The encoder of a servo motor turns on this spindle, at up to 3000 r/min. Put z = 0 at the front face of its first bearing, positive toward the code disc.

Two bearings, 8 mm bore and 5 mm wide, stand at z 0 to 5 and 7 to 12; a spring between their outer rings preloads them with 11 N. In front, a slider takes a tang 3 mm thick and 3 mm long, ending at z = -5, and passes up to 15 N mm. The glass code disc has a 10 mm bore and is 1 mm thick, with its front face at z = 14.9. It must be centred to 0.005 mm and run flat, because a fixed mask stands 0.2 mm in front of it from 15 mm radius outward. A circuit board starts 13 mm from the axis.

On the end goes a disc magnet, 6 by 2.5 mm, magnetised across, its outer face at z = 17.9. Magnetic sensors beyond it count turns. Make 20,000 a year.

Ordinary steel under the magnet would draw its field away from the sensors, so the spindle is 303 stainless, which is barely magnetic and turns well from bar.

The stem is 7.97 mm, leaving 0.03 mm in the bearings for adhesive that sets while the spring preloads them. A 10 mm collar stops the rear inner ring, and a groove before the front ring takes a 0.7 mm clip.

The disc rests on a hub 20 mm across and 1.2 mm thick, faced true in a collet so that the disc keeps its 0.2 mm gap. The hub ends 3 mm short of the board's edge. The disc's pilot is 9.7 mm, deliberately loose in the 10 mm bore: the disc can be shifted under a microscope until its tracks run true, then bonded.

A seat 6.1 mm across and 1 mm deep centres the magnet. The tang's two flats are milled, with 0.4 mm chamfers for blind entry into the slider.

CAD program (OpenSCAD, mm):

```openscad
// Encoder shaft. Here z counts from the motor's flange face: the first bearing's front face, z = 0 in the brief, is at z = 138.5.

$fn = 96;
eps = 0.01;

SMALL_BEARING = [8, 16, 5, 10.6];
SMALL_BEARING_AT = 138.5;
BOND_GAP = 0.03;
SPRING_ROOM = 2;
SMALL_BEARING_PITCH = SMALL_BEARING[2] + SPRING_ROOM;
SMALL_BEARING_END = SMALL_BEARING_AT + SMALL_BEARING_PITCH + SMALL_BEARING[2];
STUB_D = 12;
TANG_L = 3;
TANG_LEAD = 0.4;
SPINDLE_FRONT = 133.5;
SPINDLE_TANG = 3;
CLIP_GROOVE_D = 6;
CLIP_T = 0.7;  // DIN 6799
HUB_D = 20;
HUB_T = 1.2;
DISC_AT = 153.4;
DISC_BORE = 10;
DISC_T = 1;
DISC_PILOT_D = DISC_BORE - 0.3;  // room to centre the tracks to 0.005 under the microscope before the glue is cured
TURN_MAGNET_D = 6;
TURN_MAGNET_SUNK = 1;
SPINDLE_R = (SMALL_BEARING[0] - BOND_GAP) / 2;
SPINDLE_END = DISC_AT + DISC_T + 0.5;
SPINDLE_STEM = [
    [SPINDLE_R - 0.5, SPINDLE_FRONT],
    [SPINDLE_R, SPINDLE_FRONT + 0.5],
    [SPINDLE_R, SMALL_BEARING_END],
    [5, SMALL_BEARING_END],
    [5, DISC_AT - HUB_T],
    [HUB_D / 2, DISC_AT - HUB_T],
    [HUB_D / 2, DISC_AT]
];
SPINDLE_HUB = [
    [DISC_PILOT_D / 2, DISC_AT],
    [DISC_PILOT_D / 2, SPINDLE_END - 0.3],
    [DISC_PILOT_D / 2 - 0.3, SPINDLE_END]
];
TURN_MAGNET_SEAT_D = TURN_MAGNET_D + 0.1;
CLIP_GROOVE = [CLIP_GROOVE_D / 2, SMALL_BEARING_AT - CLIP_T - 0.05, SMALL_BEARING_AT];


// A ring-shaped cutter: floor radius, first and second z.
module groove(g) {
    rotate_extrude()
        translate([g[0], g[1]])
            square([5, g[2] - g[1]]);
}

// What is milled off both sides of a shaft's front end to leave a chamfered tang, whose flanks face y.
module tang_flats(width, end) {
    for (side = [0, 1])
        mirror([0, side, 0])
            rotate([90, 0, 90])
                linear_extrude(2 * STUB_D, center = true)
                    polygon([
                        [width / 2 - TANG_LEAD, end - eps],
                        [width / 2 - TANG_LEAD, end],
                        [width / 2, end + TANG_LEAD],
                        [width / 2, end + TANG_L],
                        [STUB_D, end + TANG_L],
                        [STUB_D, end - eps]
                    ]);
}

module spindle() {
    difference() {
        rotate_extrude()
            polygon(concat([[0, SPINDLE_FRONT]], SPINDLE_STEM, SPINDLE_HUB, [[0, SPINDLE_END]]));
        groove(CLIP_GROOVE);
        tang_flats(SPINDLE_TANG, SPINDLE_FRONT);
        translate([0, 0, SPINDLE_END - TURN_MAGNET_SUNK])
            cylinder(d = TURN_MAGNET_SEAT_D, h = TURN_MAGNET_SUNK + eps);
    }
}

spindle();
```
